A sprung arm swings a robot's mop out to the wall. A small gearmotor turns this cam to push the arm home, and must be able to rest there unpowered.

Datum: the cam's axis, with z 0 at its underside; mm, angles anticlockwise from above.
- Fixed steel pin on the axis: 4 across, top at z 4.
- Motor shaft from above: 3 across with a flat 1 from its centre, tip at z 5; the motor's mount begins at z 12.5. Two screw heads under the mount, 3.2 across and 4.5 from the axis, reach down to z 11.2.
- The arm pivots 46 away and turns 46.5°. Its flat rib, z −0.5 to 6, is 30.1 from the axis at home and 6.2 with the mop out.
- Fixed stop post: 4 across, 14 from the axis, 163.8° from the cam's home direction. It must stop the cam at home and after 133.8°.
- Rib load: up to 25 N at home. Motor: 0.15 N·m, 0.4 peak.
- Damp; 200,000 a year.

At home the cam must hold 25 N without current. Its nose, 5 mm in radius, sits 25.1 mm from the axis and points square at the rib. The force then runs through the axis and makes no torque.

That force is too much for a small gearmotor's bearings, so the cam runs on the steel pin in a 4.1 mm bore. The shaft enters a D-shaped hole of 3.2 mm from above, loose enough that it only turns the cam. The hub is 7.6 mm across and 10.9 mm high, which gives the shaft 5.9 mm of grip and leaves 1.6 mm under the motor's mount, but only 0.3 mm under its screw heads, so the hub can't be any higher.

With the mop out, the cam lies nearly along the rib, and its 5 mm flank fits the 6.2 mm gap. A tail 3.8 mm wide meets the stop post at home, and the cam's flank meets the same post at the other end.

Acetal slides on both the pin and the rib. The cam plate is 3 mm thick, and a two-plate mould makes the part.

The model, in OpenSCAD:

```openscad
// Swing cam. It runs on a steel pin, which takes the arm's load; the gearmotor's shaft sits loosely in the hub and only turns it.

$fn = 96;
eps = 0.01;

DRAFT = 0.6;
LEAD_IN = 0.4;  // chamfer at the mouth of a seat, and on what goes into it
SWING_HOME = 66;
SWING_OUT = 46.5;
SWING_RIB = 13.6;
RIB_TILT = 5;
CAM_REACH = 46;
CAM_BEARING = 143;
CAM_NOSE = 5;
CAM_TAIL = 16;
CAM_STOP = [14, 4];  // the stop is [radius, diameter]
CAM_Z = 26.5;
BRACKET_Z = 39;

function cam_gap(swing) =
    CAM_REACH * sin(CAM_BEARING - SWING_HOME - RIB_TILT - swing) - SWING_RIB - CAM_NOSE;

CAM_THROW = cam_gap(0);
CAM_TURN = round(10 * (SWING_OUT + acos(cam_gap(SWING_OUT) / CAM_THROW))) / 10;
CAM_HOME = SWING_HOME + RIB_TILT - 90;
CAM_STOP_ANGLE = CAM_HOME + CAM_TURN + asin((CAM_NOSE + CAM_STOP[1] / 2) / CAM_STOP[0]);
CAM_PIN_TOP = CAM_Z + 4;

tail = CAM_STOP[0] * sin(CAM_HOME + 180 - CAM_STOP_ANGLE) - CAM_STOP[1] / 2;

module rect(x0, x1, y0, y1, r = 0) {
    offset(r = r) offset(delta = -r)
        translate([x0, y0]) square([x1 - x0, y1 - y0]);
}

// A round post that narrows upwards by the draft.
module post(d, start, end) {
    translate([0, 0, start])
        cylinder(h = end - start, r1 = d / 2, r2 = d / 2 - (end - start) * tan(DRAFT));
}

// A bore that a pin is pushed into from below, with a lead-in at the mouth.
module seat(d, floor, edge = LEAD_IN) {
    rotate_extrude()
        polygon([
            [0, -eps],
            [d / 2 + edge, -eps],
            [d / 2 + edge, 0],
            [d / 2, edge],
            [d / 2, floor],
            [0, floor]
        ]);
}

module cam() {
    difference() {
        union() {
            linear_extrude(3) {
                hull() {
                    circle(CAM_NOSE);
                    translate([CAM_THROW, 0]) circle(CAM_NOSE);
                }
                rect(-CAM_TAIL, 0, -tail, tail, 0.5);
            }
            post(7.6, 3, BRACKET_Z - 1.6 - CAM_Z);
        }
        seat(4.1, CAM_PIN_TOP + 0.3 - CAM_Z);
        // the flat of an N20 gearmotor's shaft
        translate([0, 0, -eps])
            linear_extrude(BRACKET_Z)
                intersection() {
                    circle(d = 3.2);
                    rect(-2, 2, -2, 1.05);
                }
    }
}

cam();
```
